This part guides the sprung column of a carrier's wheel set; make 80 a year. Take the top of the swivelling plate as datum. The plate is 39.6 mm thick, bored 140, with eight M16 threads on a 172 circle. The column, 100 in diameter, slides in two bronze bushes of 110 outside and 45 long, with a 110 x 7 wiper below. At rest its top stands 64 above the datum; it drops 10, and rises 18 until it meets a lid that this part carries on eight M8 screws on a 125 circle. Pull at the wheels is 23 kN at floor level, 488 below the datum. Springs stand under the plate on the y axis only, midway between two of the M16 threads, and leave a radius of 77 free there; screw heads rise to 120 below the datum. The bushes need grease.

Side pull makes the column lever between its bushes, so they go as far apart as the room allows. The lower one sits just above the wiper. The upper one ends 54 above the datum, where the column's top stands at full droop. Their centres are 119 apart, so the lower bush takes 23 x 520 / 119 = 101 kN, or 22 MPa on 100 x 45 mm.

Hollow S355 bar suits a piece that is mostly bore. It is turned to run from 118 below the datum to 82 above, which puts the lid 18 over the resting column. The 140 mm body is a close fit in the plate. A flange of 200 x 24 takes the M16 screws.

Between the bushes the bore narrows to 106, which gives each a shoulder to press against and leaves a grease room round the column. An M8 x 1 hole for a nipple enters it just below the plate, at 45 degrees to the springs' axis, where the nipple clears them and a grease gun can reach.

The model, in CadQuery:

```python
"""Sleeve. Holds the column's two bushes, with a grease room between them; z = 0 is the swivel plate's top."""

import math
import cadquery as cq

PAD_TOP = 582
PAD_T = 40
PAD_PILOT = 2
RING_H = 56
RING_Z = PAD_TOP - PAD_T + PAD_PILOT - RING_H
SPRING_TRAVEL = 18
DROOP = 10
COLUMN_D = 100
SLEEVE_D, SLEEVE_Z, SLEEVE_TOP, SLEEVE_FLANGE, SLEEVE_PCD, SLEEVE_NIPPLE_Z = 140, 370, 570, (200, 24), 172, 435
COLUMN_BUSH_D = 110
COLUMN_BUSH_L = 45
WIPER_W = 7
SLEEVE_LID_PCD = 125
RUN = 0.06
PITCH = {3: 0.5, 4: 0.7, 5: 0.8, 6: 1, 8: 1.25, 10: 1.5, 12: 1.75, 16: 2, 20: 2.5}
CLEAR = {3: 3.4, 4: 4.5, 5: 5.5, 6: 6.6, 8: 9, 10: 11, 12: 13.5, 16: 17.5, 20: 22}


def polar(r, angle, about=(0, 0)):
    return (about[0] + r * math.cos(math.radians(angle)), about[1] + r * math.sin(math.radians(angle)))


def bolt_circle(d, count, start=0, about=(0, 0)):
    return [polar(d / 2, start + k * 360 / count, about) for k in range(count)]


def blind_tapped(d, depth):
    """A blind tapped hole, down from the origin; it is drilled three pitches past its thread."""
    core, deep = (d - PITCH[d]) / 2, depth + 3 * PITCH[d]
    return (
        cq.Workplane("XZ")
        .polyline([(0, 0), (d / 2, 0), (d / 2, -depth), (core, -depth), (core, -deep), (0, -deep - 0.6 * core)])
        .close()
        .revolve(360, (0, 0, 0), (0, 1, 0))
        .val()
    )


def half_section(profile):
    """The (radius, z) corners of a profile that is given as (diameter, z) or (diameter, z, chamfer)."""
    points, out = [cq.Vector(p[0] / 2, p[1]) for p in profile], []
    for k, (p, given) in enumerate(zip(points, profile)):
        if len(given) == 3:
            out += [p + (q - p).normalized() * given[2] for q in (points[k - 1], points[(k + 1) % len(points)])]
        else:
            out.append(p)
    return [(p.x, p.y) for p in out]


SLEEVE_BOLTS = bolt_circle(SLEEVE_PCD, 8, 22.5)
SLEEVE_ENDS, GREASE_ROOM_D = (SLEEVE_Z - RING_Z, SLEEVE_TOP - RING_Z), COLUMN_D + 6
BUSH_SHOULDERS = (SLEEVE_ENDS[0] + WIPER_W + 1 + COLUMN_BUSH_L, SLEEVE_ENDS[1] - SPRING_TRAVEL - DROOP - COLUMN_BUSH_L)
SLEEVE = [(COLUMN_BUSH_D, SLEEVE_ENDS[0], 1), (SLEEVE_D - 2 * RUN, SLEEVE_ENDS[0], 2), (SLEEVE_D - 2 * RUN, 0), (SLEEVE_FLANGE[0], 0, 1), (*SLEEVE_FLANGE, 1), (SLEEVE_D, SLEEVE_FLANGE[1]),
          (SLEEVE_D, SLEEVE_ENDS[1], 1), (COLUMN_BUSH_D, SLEEVE_ENDS[1], 1), (COLUMN_BUSH_D, BUSH_SHOULDERS[1]), (GREASE_ROOM_D, BUSH_SHOULDERS[1]),
          (GREASE_ROOM_D, BUSH_SHOULDERS[0]), (COLUMN_BUSH_D, BUSH_SHOULDERS[0])]
SLEEVE_LID_SCREWS = bolt_circle(SLEEVE_LID_PCD, 8)
SLEEVE_NIPPLE = cq.Plane(origin=(*polar(SLEEVE_D / 2 - RUN, 45), SLEEVE_NIPPLE_Z - RING_Z), normal=(1, 1, 0))

bolt_holes = (
    cq.Workplane("XY", origin=(0, 0, SLEEVE_FLANGE[1]))
    .pushPoints(SLEEVE_BOLTS)
    .circle(CLEAR[16] / 2)
    .extrude(-SLEEVE_FLANGE[1])
)
lid_thread = blind_tapped(8, 18)
lid_holes = (
    cq.Workplane("XY", origin=(0, 0, SLEEVE_ENDS[1]))
    .pushPoints(SLEEVE_LID_SCREWS)
    .eachpoint(lambda loc: lid_thread.moved(loc), useLocalCoordinates=True)
)
nipple_hole = cq.Workplane(SLEEVE_NIPPLE).circle(8 / 2).extrude(-18)

sleeve = (
    cq.Workplane("XZ")
    .polyline(half_section(SLEEVE))
    .close()
    .revolve(360, (0, 0, 0), (0, 1, 0))
    .cut(bolt_holes)
    .cut(lid_holes)
    .cut(nipple_hole)
)

result = sleeve
```
